This crossbeam carries one end row of a training platform's steel frame and the foot of a gantry post, indoors; ten are needed a year. Measured from the 140 × 40 mm joint plate at its inner end, M12 levelling feet stand at 144, 704 and 1,534 mm and 30 mm square legs at 192, 656, 1,044 and 1,432; a 160 mm square post pad sits at 1,329 on the rear beam, with an 80 mm cable tray at 512, or at 1,534 on the front beam, with more legs at 274 and 574. Legs and pads start 75 mm above the floor, the feet's hexagons reach 28 mm, the platform's edge lies at 1,624 mm, and the worst load is 3.3 kN on the leg at 1,044 together with 1.4 kN on the rear post.

The beam has to be low, because only 47 mm lie between the feet and the legs, and it has to give the post pad a broad seat. An 80 × 40 × 2 mm steel tube laid flat does both, and it is simply sawn to 1,624 mm and drilled.

The worst span is the 830 mm between the outer two feet. The two loads together bend it with about 780 N·m at the leg. Over a section modulus of roughly 6,500 mm³ that is 120 MPa, half of S235's yield.

A 2 mm wall cannot hold an M12 thread. Three 20 mm holes therefore pass through both walls, for threaded bushes as long as the tube is high. They lie over the feet, away from the worst bending, which is at the leg. Steel tube also welds directly to the legs, the pad and the joint plate. One drilling pattern serves both the front and the rear beam.

The part in build123d (millimetres):

```python
"""Portal sleeper: x = 0 is the platform's middle, so the joint plate's face lies at x = -424; z = 0 is the tube's mid-height, 55 above the floor."""

import math
from build123d import *

X, Y, Z = Vector(1, 0, 0), Vector(0, 1, 0), Vector(0, 0, 1)
CUT = Mode.SUBTRACT
DECK_X = 1200
SLEEPER = (80, 40, 2)
SPLIT_X = -430
SPLICE_T = 6
FEET_X, FOOT_BUSH_D = (-1700, -1110, -280, 280, 1110), 20


def span(size, middle=0):
    return middle - size / 2, middle + size / 2


def facing(point, z, x=None):
    """A place at point with its z axis along z."""
    z = Vector(z)
    x = Vector(x) if x is not None else Y if abs(z.X) > 0.9 else X
    return Location(Plane(point, x_dir=x - z * (x.dot(z) / z.dot(z)), z_dir=z))


def outline(points):
    """Sketch: a polygon through (u, v) or (u, v, corner radius)."""
    ends, edges = [], []
    for k, p in enumerate(points):
        here = Vector(p[:2])
        if len(p) < 3 or not p[2]:
            ends.append((here, None, here))
            continue
        a, b = ((Vector(q[:2]) - here).normalized() for q in (points[k - 1], points[(k + 1) % len(points)]))
        half = math.acos(a.dot(b)) / 2
        reach = p[2] / math.tan(half)
        ends.append((here + a * reach, here + (a + b).normalized() * (p[2] / math.sin(half) - p[2]), here + b * reach))
    for (start, middle, end), (after, _, _) in zip(ends, ends[1:] + ends[:1]):
        if middle is not None:
            edges.append(Edge.make_three_point_arc(start, middle, end))
        if (after - end).length > 1e-6:
            edges.append(Edge.make_line(end, after))
    return Face(Wire(edges))


def oblong(us, vs, r=0):
    """Sketch: a rectangle between two pairs of limits."""
    return outline([(us[0], vs[0], r), (us[1], vs[0], r), (us[1], vs[1], r), (us[0], vs[1], r)])


def pad(sketch, axis, limits, mode=Mode.ADD):
    """Extrudes a sketch between two limits along x (sketch in y, z), y (in x, z) or z (in x, y)."""
    plane, way = {"x": (Plane.YZ, X), "y": (Plane.XZ, Y), "z": (Plane.XY, Z)}[axis]
    low, high = sorted(limits)
    extrude(sketch.moved(Location(way * low) * plane.location), amount=high - low, dir=way, mode=mode)


def steel_tube(w, h, wall, axis, limits):
    """Cold-formed hollow section, EN 10219."""
    pad(oblong(span(w), span(h), 2 * wall), axis, limits)
    pad(oblong(span(w - 2 * wall), span(h - 2 * wall), wall), axis, limits, CUT)


def rounds(points, way, d, length, mode=Mode.ADD):
    with Locations(*[facing(p, way) for p in points]):
        Cylinder(d / 2, length, align=(Align.CENTER, Align.CENTER, Align.MIN), mode=mode)


def holes(points, way, d, depth):
    rounds(points, way, d, depth, CUT)


ends = (SPLIT_X + SPLICE_T, DECK_X)

with BuildPart() as beam:
    steel_tube(*SLEEPER, "x", ends)
    holes([(x, 0, -SLEEPER[1] / 2) for x in FEET_X if ends[0] < x < ends[1]], Z, FOOT_BUSH_D, SLEEPER[1])

result = beam.part
```
